At each front corner of a cold frame, an upright edges the front panel and locks it to the side wall. It stands between a foot and a cap, 287 mm apart.

Measure from the corner's centre, where the middle planes of the two walls cross. The panel is 3.8 mm twin-wall polycarbonate, and its edge lies 7.6 mm away. It grows by up to 1 mm at each end, and must stay gripped while the wall is shipped as a panel. The front rails end 20 mm away.

The side wall's upright slides down from above. It has a 4.3 mm bore round the corner's centre, an outside radius of 3 mm, and a 2.2 mm mouth that faces along the front wall.

Foot and cap are each fixed by a 2.9 × 13 mm tapping screw, 6 mm along the front wall and 6 mm inward. Gusts lift the cap with about 5 N. Outdoors all year; 120,000 a year.

All the interfaces run the full height, so one extrusion can carry them: 6063 aluminium, anodised and sawn to 287 mm.

A solid 3.7 mm bead sits at the corner's centre, with 0.3 mm of play a side in the bore. It is wider than the 2.2 mm mouth, so the walls cannot part. Its 1.2 mm neck has 0.5 mm a side in that mouth.

The web stands 4.5 mm from the centre, clear of the neighbour's 3 mm radius. With the 0.85 mm web, the channel is 15 mm deep. The panel has 2.2 mm to grow before it meets the floor, and still sits about 12 mm deep. Barbs at the leg tips, 3.3 mm apart before the sheet spreads them, hold the panel in transit.

The screw port has a 2.3 mm bore and takes a screw at each end. A 1.3 mm slit keeps it open to one side, so the die needs no separate core. Because the port stands on one side only, the wall fits one way round.

The part in OpenSCAD (millimetres):

```openscad
/*
Front bead upright.

The origin lies on the web's outer face, at mid-length; the corner's centre is at y = -4.5.
x points inward, and y along the front wall toward the panel.
*/

$fn = 96;

INSET = 5;                  // from the outer corner to the middle of a wall
BASE = 6.5;                 // lower and upper ends of the uprights
FRONT_TOP = 293.5;
SHEET = 3.8;
RAIL_W = 6;
UPRIGHT_H = 15;
T = 0.85;                   // wall
PINCH = 3.3;                // between the free barbs, and at the flared mouth
ENTRY = 4.8;
LEAN = 4;                   // from a leg's tip: it leans in, lies on the sheet, bites it, and flares at 30 degrees
LAND = 3.2;
BARB = 0.25;
FLARE = 1.3;
EDGE_R = 0.8;
TIP_R = 0.4;
ROOT_R = 0.3;
PLAY = 0.3;
NECK = 1.2;
BEAD_R = RAIL_W / 2 - T - PLAY;
BEAD_REACH = 4.5;           // from the upright's web to the middle of its bead
PORT_AT = 11;               // screw port for cap and foot, from the outer corner
PORT_D = 2.3;
PORT_SLIT = 1.3;
PORT_R = PORT_D / 2 + T;
FRONT_LEN = FRONT_TOP - BASE;


function unit(v) = v / norm(v);

// Arc of radius r that rounds the corner p between its neighbours a and b.
function arc(a, p, b, r) =
    let (
        u = unit(a - p),
        v = unit(b - p),
        axis = unit(u + v),
        half = acos(u * v) / 2,
        centre = p + axis * r / sin(half),
        middle = atan2(-axis[1], -axis[0]),
        sweep = sign(cross(u, v)) * (90 - half),
        steps = ceil($fn * (90 - half) / 180)
    )
    [for (i = [0 : steps])
        let (angle = middle + sweep * (1 - 2 * i / steps))
        centre + r * [cos(angle), sin(angle)]];

// Outline through [x, y] points; a third value is the radius of that corner.
function rounded(points) =
    let (n = len(points), xy = [for (p = points) [p[0], p[1]]])
    [for (i = [0 : n - 1])
        each is_undef(points[i][2])
            ? [xy[i]]
            : arc(xy[(i + n - 1) % n], xy[i], xy[(i + 1) % n], points[i][2])];

// The inner face of a leg's end. It is drawn free, with the barb in the sheet that spreads it.
function lip(depth) =
    let (barb = depth - FLARE - BARB)
    [
        [ENTRY / 2, depth, ROOT_R],
        [PINCH / 2, depth - FLARE],
        [PINCH / 2, barb],
        [SHEET / 2, barb],
        [SHEET / 2, depth - LAND]
    ];

function leg(depth) =
    let (out = RAIL_W / 2, waist = SHEET / 2 + T)
    [
        [out, 0, EDGE_R],
        [out, depth - LEAN],
        [waist, depth - LAND],
        [waist, depth - FLARE],
        [out, depth - FLARE / 2],
        [out, depth, ROOT_R],
        each lip(depth),
        [out - T, depth - LEAN],
        [out - T, T, ROOT_R]
    ];

function opposite(points) =
    [for (i = [len(points) - 1 : -1 : 0])
        let (p = points[i])
        [-p[0], p[1], p[2]]];

module symmetric(half) {
    polygon(rounded(concat(half, opposite(half))));
}

// Glazing channel for 3.8 to 4 mm twin-wall sheet, as extruded.
module channel(half) {
    symmetric(half);
}

// Neck and bead; the neck's root runs into the web.
module bead() {
    root = NECK / 2 + 2 * TIP_R;
    symmetric([
        [NECK / 2, -BEAD_REACH],
        [NECK / 2, 0, TIP_R],
        [root, 0],
        [root, T / 2]
    ]);
    translate([0, -BEAD_REACH])
        circle(BEAD_R);
}

// Slit screw port without its bore, with rounded lips.
module port_body() {
    offset(r = ROOT_R)
        offset(delta = -ROOT_R)
            difference() {
                circle(PORT_R);
                translate([0, -PORT_SLIT / 2])
                    square([2 * PORT_R, PORT_SLIT]);
            }
}

// Edge of a long wall; the side wall's socket slides down over its bead. The port lets the wall in one way round only.
module bead_upright() {
    port = [PORT_AT - INSET, PORT_AT - INSET - BEAD_REACH];
    web = port[0] - RAIL_W / 2 + T / 2;     // starts inside the leg's wall

    linear_extrude(FRONT_LEN, center = true)
        difference() {
            union() {
                channel(leg(UPRIGHT_H));
                bead();
                translate([port[0] - web, port[1] - NECK / 2])
                    square([web, NECK]);
                translate(port)
                    port_body();
            }
            translate(port)
                circle(d = PORT_D);
        }
}

bead_upright();
```
